- Each robot has two legs, leaning 5.5 degrees to the rear, that carry three food trays between them, and a screen on a bar across their tops.
- Datum: middle of the lower end; u points outward, v along the robot, z up the leg. Length between foot and crossbar: 870 mm.
- Both neighbours hold the ends with four M5 screws at u ±7, v ±23.
- Tray brackets lie on the inner face, u = -17. They can sit at seven levels, the first at z 122, then every 102.5 mm.
- A bracket has four M5 screws: two rows 22 mm apart, 19.6 mm between screws. The rows are tilted 5.5 degrees, one way in the left leg and the other way in the right.
- A soft plug with four pegs closes the holes of each level without a tray, four levels in each leg.
- One or two leads of up to 3.8 mm climb inside.
- Load: 65 N m about u at the foot.
- Guests touch it; it is wiped daily. 6,000 a year, with one part number preferred.

A straight member of constant section with screws at both ends is a natural extrusion, in 6063-T6. The section is 100 x 34 mm with 2 mm walls, flat outside and rounded at R24 toward the trays. Without counting its ribs it has a modulus of about 9,600 mm3, so 65 N m gives some 7 MPa.

Four ports in the section are tapped M5 for 16 mm at each end, so foot and crossbar need no brackets. Two short ribs on the inner wall, and two lips that grow from the ports, form a channel, 32.15 x 8.3 mm, for a tapped bar. Bracket screws thus find a full thread behind a thin wall, and the leads keep the rest of the hollow.

The tilted rows would make left and right legs differ. Instead the holes stand square and are 8 mm wide. The tilt moves a screw by 0.94 mm, which still leaves more than 0.5 mm round it, so one drilled leg suits both sides. Powder coat gives the wipeable surface.

CAD program (FreeCAD, mm):

```python
"""Leg."""

from math import cos, radians, sin, sqrt
import FreeCAD as App
import Part
from FreeCAD import Vector

SIDES = (1, -1)  # both ways from the middle
PITCH = {3: 0.5, 4: 0.7, 5: 0.8, 6: 1.0}  # ISO 261, coarse
LEAN = 5.5
LEG_L = 870
LEG_T, LEG_W, LEG_WALL, LEG_INNER_R, LEG_OUTER_R = 34, 100, 2, 24, 8
PORTS, PORT_D, PORT_THREAD = [(a * 7, b * 23) for a in SIDES for b in SIDES], 8.4, 16
STRIP_W = 31.75
STRIP_T = 7.938
STRIP_PLAY = 0.4
LEVELS = 7
LEVEL_PITCH = 102.5
LEVEL_FIRST = 122
LEVEL_HOLES, COLUMN_PITCH = 22, LEVEL_PITCH * sin(radians(LEAN))  # between a bracket's rows of screws, and half the distance between the two screws of a row
LEVEL_HOLE_D = 8


def level_along(level):
    return LEVEL_FIRST + level * LEVEL_PITCH


def level_rows(levels):
    return [level_along(k) + s * LEVEL_HOLES / 2 for k in levels for s in (-1, 1)]


def level_holes(levels, skew=0):
    """(across, along) the leg of these levels' four holes. The screws stand in level rows, so their skew is the lean; the leg's holes have none, and suit both sides."""
    return [(s * COLUMN_PITCH * cos(radians(skew)), along + s * COLUMN_PITCH * sin(radians(skew))) for along in level_rows(levels) for s in SIDES]


def rounded(corners):
    """A face through square corners (a, b, radius)."""
    points = [Vector(a, b, 0) for a, b, radius in corners]
    arcs = []
    for i, (a, b, radius) in enumerate(corners):
        p = points[i]
        back = (points[i - 1] - p).normalize() * radius
        ahead = (points[(i + 1) % len(points)] - p).normalize() * radius
        arcs.append((p + back, p + (back + ahead) * (1 - 1 / sqrt(2)), p + ahead))
    edges = []
    for i, arc in enumerate(arcs):
        edges.append(Part.Arc(*arc).toShape())
        edges.append(Part.LineSegment(arc[2], arcs[(i + 1) % len(arcs)][0]).toShape())
    return Part.Face(Part.Wire(edges))


def rounded_bar(x, y, width, height, radius):
    """A bar as long as the leg, centred on (x, y)."""
    u, v = width / 2, height / 2
    face = rounded([(x + u, y - v, radius), (x + u, y + v, radius), (x - u, y + v, radius), (x - u, y - v, radius)])
    return face.extrude(Vector(0, 0, LEG_L))


def leg_outline(inset):
    """Flat toward +x, the outside; round toward the trays."""
    u, v = LEG_T / 2 - inset, LEG_W / 2 - inset
    return rounded([(u, -v, LEG_OUTER_R - inset), (u, v, LEG_OUTER_R - inset), (-u, v, LEG_INNER_R - inset), (-u, -v, LEG_INNER_R - inset)])


def leg_section():
    """The extrusion, with four screw ports and a channel for the nut strip"""
    inner = LEG_WALL - LEG_T / 2
    length = Vector(0, 0, LEG_L)
    tube = leg_outline(0).extrude(length).cut(leg_outline(LEG_WALL).extrude(length))
    added, removed = [], []
    for s in SIDES:  # a rib beside each edge of the strip, and a lip behind it
        added.append(rounded_bar(inner + 1, s * (STRIP_W + STRIP_PLAY + LEG_WALL) / 2, 4, LEG_WALL, 0.8))
        added.append(rounded_bar(inner + STRIP_T + STRIP_PLAY + LEG_WALL / 2, s * (STRIP_W / 2 + 0.8), LEG_WALL, 7.4, 0.8))
    for u, v in PORTS:
        # each port's own +x points to the middle of the leg, where its slot is
        place = App.Placement(Vector(u, v, 0), App.Rotation(Vector(0, 0, 1), 180 if u > 0 else 0)).toMatrix()
        web = Part.makeBox(5.4, 3, LEG_L, Vector(-6.3 - 5.4 / 2, -3 / 2, 0))
        port = Part.makeCylinder(PORT_D / 2, LEG_L)
        bore = Part.makeCylinder((5 - PITCH[5]) / 2, LEG_L)
        slot = Part.makeBox(4, 2.3, LEG_L, Vector(3.2 - 4 / 2, -2.3 / 2, 0))
        added += [web.transformed(place), port.transformed(place)]
        removed += [bore.transformed(place), slot.transformed(place)]
        for z in (0, LEG_L):
            thread = Part.makeCylinder(2.5, 2 * PORT_THREAD, Vector(0, 0, z - PORT_THREAD))
            removed.append(thread.transformed(place))
    return tube.fuse(added).removeSplitter().cut(removed)


leg = leg_section()
leg = leg.cut([
    Part.makeCylinder(LEVEL_HOLE_D / 2, LEG_WALL, Vector(-LEG_T / 2, v, z), Vector(1, 0, 0))
    for v, z in level_holes(range(LEVELS))
])

result = leg.removeSplitter()
Part.show(result)
```
